We need the driving half of a 45:1 reduction, fitted to a small motor that turns at 7,200 rpm. The acetal wheel it drives has 45 right-hand helical teeth of module 0.5, a pitch diameter of 22.58 mm and an outside diameter of 23.6 mm, and its axis passes 14.29 mm away at a right angle. Counting from the point nearest the wheel, the motor's flange is 13.9 mm to one side and a shaft bush 6.2 mm to the other. The channel round it is 7.6 mm wide. The motor's shaft is 2.3 mm, with a knurl 2.4 mm across and 8 mm long centred at that point. With the motor off, the wheel must not be able to turn it back. The thrust peaks at 18 N, in grease. At two per robot, that makes 100,000 a year.

The distance between the axes leaves 14.29 − 11.29 = 3 mm of pitch radius. A single start gives 45:1. On a 6 mm pitch diameter its lead angle is 4.8°, low enough to hold as long as friction in the mesh stays above about 0.08. Two starts would double the angle and would probably run back.

The outside diameter is 7 mm. The wheel's teeth dip into that over a length of about 9.5 mm, so a 10 mm worm covers the whole mesh.

Free-cutting brass is turned and threaded from bar in one chucking, which keeps thread and bore concentric. It slides well on acetal at 2.3 m/s and carries heat away.

The 2.36 mm bore slips over the plain shaft and presses 0.04 mm onto the knurl, so neither key nor screw is needed. Under the thread 1.2 mm of wall remains.

The model, in FreeCAD:

```python
"""Worm. Single start, right hand, module 0.5; it is pressed onto the motor's knurled shaft."""

from math import asin, cos, degrees, pi, radians, tan

import FreeCAD as App
import Part
from FreeCAD import Vector

MODULE = 0.5
WORM_PITCH_D = 6.0
WORM_L = 10.0
LEAD_ANGLE = degrees(asin(MODULE / WORM_PITCH_D))
WORM_LEAD = pi * MODULE / cos(radians(LEAD_ANGLE))
WORM_D = WORM_PITCH_D + 2 * MODULE
WORM_ROOT_D, WORM_GAP = WORM_PITCH_D - 2.5 * MODULE, 0.34
WORM_BORE = 2.36


def lean(height, draft):
    return abs(height) * tan(radians(draft))


flank = lean(WORM_D / 2 + 0.1 - WORM_ROOT_D / 2, 20)
groove = Part.makePolygon([
    Vector(WORM_ROOT_D / 2, 0, -WORM_GAP / 2),
    Vector(WORM_D / 2 + 0.1, 0, -WORM_GAP / 2 - flank),
    Vector(WORM_D / 2 + 0.1, 0, WORM_GAP / 2 + flank),
    Vector(WORM_ROOT_D / 2, 0, WORM_GAP / 2),
    Vector(WORM_ROOT_D / 2, 0, -WORM_GAP / 2),
])
helix = Part.Wire(Part.makeHelix(WORM_LEAD, WORM_LEAD, WORM_PITCH_D / 2).Edges)
turn = helix.makePipeShell([groove], True, True)

worm = Part.makeCylinder(WORM_D / 2, WORM_L, Vector(0, 0, -WORM_L / 2))
worm.rotate(Vector(0, 0, 0), Vector(0, 0, 1), 90)
for k in range(-4, 4):
    worm = worm.cut(turn.translated(Vector(0, 0, k * WORM_LEAD)))
worm = worm.cut(Part.makeCylinder(WORM_BORE / 2, WORM_L, Vector(0, 0, -WORM_L / 2)))

result = worm
Part.show(result)
```
